Water enters a turning hose drum through this piece, which stands still. The datum is the inner face of a PTFE washer (32 × 27 × 2 mm) that rests in the drum's hub.

Inward from the datum:
- The hub's bore is 32.4 mm.
- A turning elbow begins at 4 mm. Its bore narrows inward by 0.6° a side, from 22.0 mm near the mouth to 21.6 mm at a step at 26.8 mm, then goes on from 17.2 mm with the same taper.
- An O-ring, 16.9 × 2.7 mm, seals just outside that step.

Outward:
- The hub's hole is 27.6 mm, and the spigot is fitted through it from inside.
- A fixed fork with a 22.7 mm slot lies from 16 to 19 mm.
- A standard G 3/4 tap connector starts at 21.5 mm; its flat washer seats at 32 mm.

Pressure is up to 6 bar, and the thrust outward is 220 N. The waterway is at least 8.5 mm. 30,000 a year.

This is a bearing, a seal seat and a pipe thread in one, so I mould it in acetal, which slides well and takes up little water.

The O-ring sits on a 17.0 mm diameter in a gap 2.3 mm deep, a squeeze of 14.8%. It slips on over the tip, so the gland is open at that end and can be moulded without a seam. On both sides of the ring the spigot fits the elbow with 0.1 mm of radial play, which keeps the squeeze between 11 and 19%.

A collar 32 mm wide and 3.5 mm thick puts the 220 N on the washer's 232 mm², under 1 MPa.

Outside the collar a 21.5 mm square sits in the fork with 0.6 mm a side. Its corners are rounded to 26.7 mm so that it passes the hub's hole, as does the 26.4 mm thread. The thread ends 32.5 mm out and squeezes the connector's washer by 0.5 mm.

The bore is 11.4 mm at the tip and widens outward.

The model, in CadQuery:

```python
"""Spigot. The fixed half of the swivel. The O-ring slips over its tip, so no mould seam crosses the gland.

Z points outward. The datum, the PTFE washer's inner face, is at Z = 195.
"""

import math
import cadquery as cq

DRAFT = 0.6
WALL = 3
ROOT_R = 0.7
FIT = 0.3
JOURNAL_END = 200
G34 = 26.44
G34_PITCH = 1.814
G34_ANGLE = 55
THREAD_FROM = 3
ENGAGED = 11
NIPPLE_AT = 216.5
ELBOW_END = 191
SEAL_BORE = 21.6
SEAL_AT = 170
GLAND = (2.3, 3.6)
SPIGOT_TIP, SPIGOT_PLAY, SQUARE = 156, 0.1, 21.5  # the elbow guides the spigot on both sides of the seal
THRUST, THRUST_AT, COLLAR_AT = (32, 27, 2), JOURNAL_END - WALL, ELBOW_END + 0.5


def slope(height, angle=DRAFT):
    """What a drafted wall leans over that height."""
    return abs(height) * math.tan(math.radians(angle))


def turned(*outline):
    """A closed outline of (radius, height), turned about Z."""
    return cq.Workplane("XZ").polyline(outline).close().revolve(360, (0, 0, 0), (0, 1, 0))


def pipe_thread(start, end):
    """A moulded G 3/4 thread along Z with chamfered ends."""
    crest, deep, flat = G34 / 2, 0.64 * G34_PITCH, G34_PITCH / 12
    wide = flat + slope(deep + 0.1, G34_ANGLE / 2)
    turn = cq.Workplane(obj=cq.Wire.makeHelix(G34_PITCH, G34_PITCH, crest))
    groove = (
        cq.Workplane("XZ")
        .polyline([(crest - deep, -flat), (crest + 0.1, -wide), (crest + 0.1, wide), (crest - deep, flat)])
        .close()
        .sweep(turn, isFrenet=True)
    )
    stub = turned((0, start), (crest - 0.8, start), (crest, start + 0.8), (crest, end - 0.8), (crest - 0.8, end), (0, end))
    for k in range(int(start / G34_PITCH) - 1, int(end / G34_PITCH) + 2):
        stub = stub.cut(groove.translate((0, 0, k * G34_PITCH)))
    return stub


def swivel(z, under=0):
    """A point of the seal's drafted bore at that height, or so far under it."""
    return SEAL_BORE / 2 + (z - SEAL_AT) * slope(1) - under, z


shoulder, back, end = SEAL_AT + GLAND[1] / 2, THRUST_AT - THRUST[2], NIPPLE_AT + ENGAGED
gland_r, guide_r = swivel(shoulder, GLAND[0])[0], swivel(COLLAR_AT, SPIGOT_PLAY)[0]

spigot = (
    turned((0, SPIGOT_TIP), swivel(SPIGOT_TIP, GLAND[0] + 0.6), swivel(SPIGOT_TIP + 1.5, GLAND[0]), swivel(shoulder, GLAND[0]),
           swivel(shoulder, SPIGOT_PLAY), swivel(COLLAR_AT, SPIGOT_PLAY), (THRUST[0] / 2, COLLAR_AT), (THRUST[0] / 2, back), (0, back))
    .edges("%CIRCLE").filter(lambda e: abs(e.radius() - gland_r) < 1e-3).fillet(FIT)
    .edges("%CIRCLE").filter(lambda e: abs(e.radius() - guide_r) < 1e-3).fillet(ROOT_R)
)

square = (
    cq.Workplane("XY", origin=(0, 0, back))
    .rect(SQUARE, SQUARE)
    .extrude(NIPPLE_AT - back)
    .intersect(cq.Workplane("XY", origin=(0, 0, back)).circle(THRUST[1] / 2 - 0.15).extrude(NIPPLE_AT - back))
)
neck = cq.Workplane("XY", origin=(0, 0, NIPPLE_AT)).circle((SQUARE + 0.5) / 2).extrude(THREAD_FROM)
thread = pipe_thread(THREAD_FROM, ENGAGED).translate((0, 0, NIPPLE_AT))
bore = turned((0, SPIGOT_TIP), (5.7, SPIGOT_TIP), (5.9, shoulder), (8.2, shoulder + 4), (8.8, end), (0, end))

result = spigot.union(square).union(neck).union(thread).cut(bore)
```
